This wall closes the rear of an unmanned aircraft's pod and carries its petrol engine. Sizes in mm, as (x to the left, z up) from the floor's top on the centre line.

- Room in the pod: flat top at z 130, half width 67 at z 0 and 60 at the top, rounded bottom at z -56.
- Side frame tabs, 2 x 12 high: (±55, 4), (±55, 72).
- Engine buffers, M4 studs: (±28, 9), (±28, 65).
- Cowl nuts, 4.4 pilots: (±46, 89), (±46, 117).
- Push-in grommets for a 3 mm panel: hole 20 at (0, 114), hole 12 at (-27, 37).
- Throttle rod at x 34, moving between z 20 and 24; its 6 mm clevis goes through 7 higher.
- Fuel line, 5 outside: (0, -14). Vent, 8 thread: (22, -32).
- Safety rope, 1.5: (±6, 12).

Thrust is 25 N. The engine's 0.6 kg sits 60 behind and sees 4 g. Fuel and oil reach the wall. 60 a year.

The grommets ask for a 3 mm panel, so I check whether 3 mm of birch plywood is enough. At 4 g the engine pulls 24 N x 60 mm, which is 13 N at each buffer over their 56 mm pitch. Thrust adds 6 N. Each buffer is 27 mm from a side frame, so the moment is about 510 N mm. Even a strip only 20 mm wide would see 17 MPa. Three-ply birch bears about 65 MPa along its face grain, but only about 10 across it. So 3 mm is enough if the face grain runs from side frame to side frame, and the sheet must be laid that way for cutting.

The outline fills the pod's section so that its edge can be bonded to the pod's sides and bottom. Four slots of 2.2 x 12.2 mm take the frames' tabs and place the wall without a jig.

Holes are kept close to what passes them, to keep fumes out: 5.2 mm for the fuel line, 8.2 for the vent, 3 for the rope. The throttle gets an upright slot, 8 x 18 mm, because its rod swings and its clevis has to pass. Alone, this slot would let fumes in: about 125 mm² stay open round the 2.5 mm rod. So I cover its front with a 14 x 22 mm piece of 1 mm nitrile rubber, centred on the slot. A 2.5 mm hole is punched in it 4 mm above its lower edge, where the rod runs lowest, and a slit goes from there up through its top edge. So it can be laid round the rod and glued on once the rod is in. When the rod stands higher, the hole's 5 mm² stay open, and slivers where the rod parts the slit. Peelable sealant closes the rope's holes, which are twice as wide as the rope, and the grommets round their leads. The model below draws the plywood alone; its notes give the face grain's direction, the rubber and the sealant. One laser cut makes the whole wall; varnish keeps fuel and oil out of the wood.

The model, in FreeCAD:

```python
"""Firewall, drawn flat: x to the left, y up from the floor's top, its thickness forward from the rear face at z = 0.
Closed but for the throttle rod, the tether, the leads, the vent and the fuel line. The face grain runs along x, from side frame to side frame.
Peelable sealant, not drawn, fills the tether's holes and the grommets."""

import math
import FreeCAD as App
import Part
from FreeCAD import Vector

BOND = 0.15  # glue line, and the play on each side in a printed socket
FIT = 0.1  # play on each side in a laser-cut hole or slot
PLY = 2
THICK_PLY = 3
WING_Z = 440  # the flat underside
ARM = 18
POD_WALL = 0.6
SEAM_Z, POD_DRAFT, OVER = 310, 3, 3  # the forms reach OVER past the rims
TUCK, SIDE_TUCK = POD_WALL + 0.3, POD_WALL + 0.1  # hatch and sides lap down over the tub, which is drawn in: more under the sliding hatch than under the bonded sides
POD_ROWS = [
    (-750, 0, 0, 0, 0, 0.1),
    (-700, 68, 50, 62, 0.05, 0.2),
    (-600, 105, 88, 88, 0.1, 0.32),
    (-450, 120, 122, 93, 0.18, 0.42),
    (-250, 118, 152, 92, 0.38, 0.55),
    (-75, 110, 166, 89, 0.78, 0.65),
    (45, 108, 166, 87, 1, 0.7),
    (140, 105, 166, 86, 1, 0.72),  # under the wing it narrows toward the propeller
    (250, 89, 166, 83, 1, 0.8),
    (320, 68, 166, 58, 1, 0.66),
    (350, 58, 166, 45, 1, 0.6),
]
HATCH_END = -35
POD_END = 320
COWL_SCREWS = ((92, 28), (0, 103))
FRAME_X = 55
FRAME = PLY
FIREWALL = THICK_PLY
TAB = 12
FIREWALL_TABS = (4, 72)
VENT_AT = (22, -32)
FITTING_D = 8
CRANK_Z = 347
BUFFER_PITCH = 56
CARB_Z = -31
THROTTLE_X = 34
TETHER = (6, -25)  # its holes, from the crankshaft
DECK_TOP = WING_Z - SEAM_Z
INSIDE = POD_WALL + BOND
CRANK = CRANK_Z - SEAM_Z


def pairwise(items):
    return list(zip(items, items[1:]))


def pod_row(y):
    """The pod's sizes at y, on curves through the rows that never overshoot them; over the root of the distance from the nose, which rounds it."""
    knots, u = [math.sqrt(r[0] - POD_ROWS[0][0]) for r in POD_ROWS], math.sqrt(y - POD_ROWS[0][0])
    rates = [[(q - p) / (v - w) for p, q in zip(a[1:], b[1:])] for (a, b), (w, v) in zip(pairwise(POD_ROWS), pairwise(knots))]
    slopes = [rates[0], *([2 * p * q / (p + q) if p * q > 0 else 0 for p, q in zip(a, b)] for a, b in pairwise(rates)), rates[-1]]
    k = min(sum(u >= knot for knot in knots), len(knots) - 1) - 1
    h = knots[k + 1] - knots[k]
    t = (u - knots[k]) / h
    return [(1 + 2 * t) * (1 - t) ** 2 * a + t * (1 - t) ** 2 * h * p + t * t * (3 - 2 * t) * b + t * t * (t - 1) * h * q for a, b, p, q in zip(POD_ROWS[k][1:], POD_ROWS[k + 1][1:], slopes[k], slopes[k + 1])]


def quarter(half, high, full, side=1, over=0):
    """Control points (x, z) of a section from over past the seam to the crown (side 1) or keel (-1)."""
    a, c, lean_in, high = 0.41 + 0.59 * full, 0.775 + 0.225 * full, math.tan(math.radians(POD_DRAFT)), high + over
    return [(u * (half - lean_in * (v * high - over)), side * (v * high - over)) for u, v in ((1, 0), (1, a), (c, c), (a, 1), (0, 1))]


def pod_quarter(y, side, wall=0):
    """That quarter of the pod at y, wall inside its skin."""
    if side < 0:
        wall += TUCK + (SIDE_TUCK - TUCK) * min(1, max(0, (y - HATCH_END) / 50))
    row, ahead = pod_row(y - wall), pod_row(y - wall + 0.01)
    half, up, down = (v - wall * (math.hypot(1, s := (w - v) / 0.01) - s) for v, w in zip(row[:3], ahead))
    return quarter(half, up, row[3]) if side > 0 else quarter(half, down, row[4], -1, OVER)


def arched(points):
    """A closed outline: a quarter and its mirror image, in one smooth curve."""
    right = points[:-1]  # the crown or keel lies midway between its neighbours
    poles = [Vector(x, z, 0) for x, z in right] + [Vector(-x, z, 0) for x, z in reversed(right)]
    curve = Part.BSplineCurve()
    curve.buildFromPolesMultsKnots(poles, (5, 3, 5), (0, 1, 2), False, 4)
    return Part.Wire([curve.toShape(), Part.LineSegment(poles[-1], poles[0]).toShape()])


def grid(pitch, centre=(0, 0)):
    return [(centre[0] + i * pitch[0] / 2, centre[1] + k * pitch[1] / 2) for k in (-1, 1) for i in (1, -1)]


def holes(d, places):
    return [Part.makeCylinder(d / 2, FIREWALL + 2, Vector(x, y, -1)) for x, y in places]


COWL_HOLES = grid(*COWL_SCREWS)


def half_section(y, side):
    """The room inside the pod's skin above or below the seam, as a flat outline."""
    return Part.Face(arched(pod_quarter(y, side, INSIDE)))


def slots(places, size):
    w, h = size[0] + 2 * FIT, size[1] + 2 * FIT
    return [Part.makeBox(w, h, FIREWALL + 2, Vector(x - w / 2, y - h / 2, -1)) for x, y in places]


def slot_upright(length, width, place):
    """A cutter for an upright slot with round ends."""
    x, y = place
    r, k = width / 2, (length - width) / 2
    a, b = Vector(x + r, y - k, -1), Vector(x + r, y + k, -1)
    c, d = Vector(x - r, y + k, -1), Vector(x - r, y - k, -1)
    outline = Part.Wire([
        Part.LineSegment(a, b).toShape(),
        Part.Arc(b, Vector(x, y + k + r, -1), c).toShape(),
        Part.LineSegment(c, d).toShape(),
        Part.Arc(d, Vector(x, y - k - r, -1), a).toShape(),
    ])
    return Part.Face(outline).extrude(Vector(0, 0, FIREWALL + 2))


PASSAGES = {"spark": (0, 114), "sensor": (-27, CRANK), "feed": (0, -14)}
GROMMETS = {"spark": (20, 15, 25), "sensor": (12, 8, 16)}

half_walls = []
for side, low, high in ((1, 0, DECK_TOP), (-1, -999, 0)):
    band = Part.makeBox(400, high - low, FIREWALL + 2, Vector(-200, low, -1))
    half_walls.append(half_section(POD_END, side).extrude(Vector(0, 0, FIREWALL)).common(band))
firewall = half_walls[0].fuse(half_walls[1]).removeSplitter()

cutters = [slot_upright(18, 8, (THROTTLE_X, CRANK + CARB_Z + ARM + 3))]  # slit rubber, glued on the front and not drawn, closes it round the rod
cutters += slots([(hand * FRAME_X, z) for hand in (1, -1) for z in FIREWALL_TABS], (FRAME, TAB))
cutters += holes(4.4, grid((BUFFER_PITCH, BUFFER_PITCH), (0, CRANK)))
cutters += holes(4.5, COWL_HOLES)
for name, (d, _, _) in GROMMETS.items():
    cutters += holes(d, [PASSAGES[name]])
cutters += holes(5.2, [PASSAGES["feed"]])
cutters += holes(FITTING_D + 2 * FIT, [VENT_AT])
cutters += holes(3, [(hand * TETHER[0], CRANK + TETHER[1]) for hand in (1, -1)])

result = firewall.cut(cutters)
Part.show(result)
```
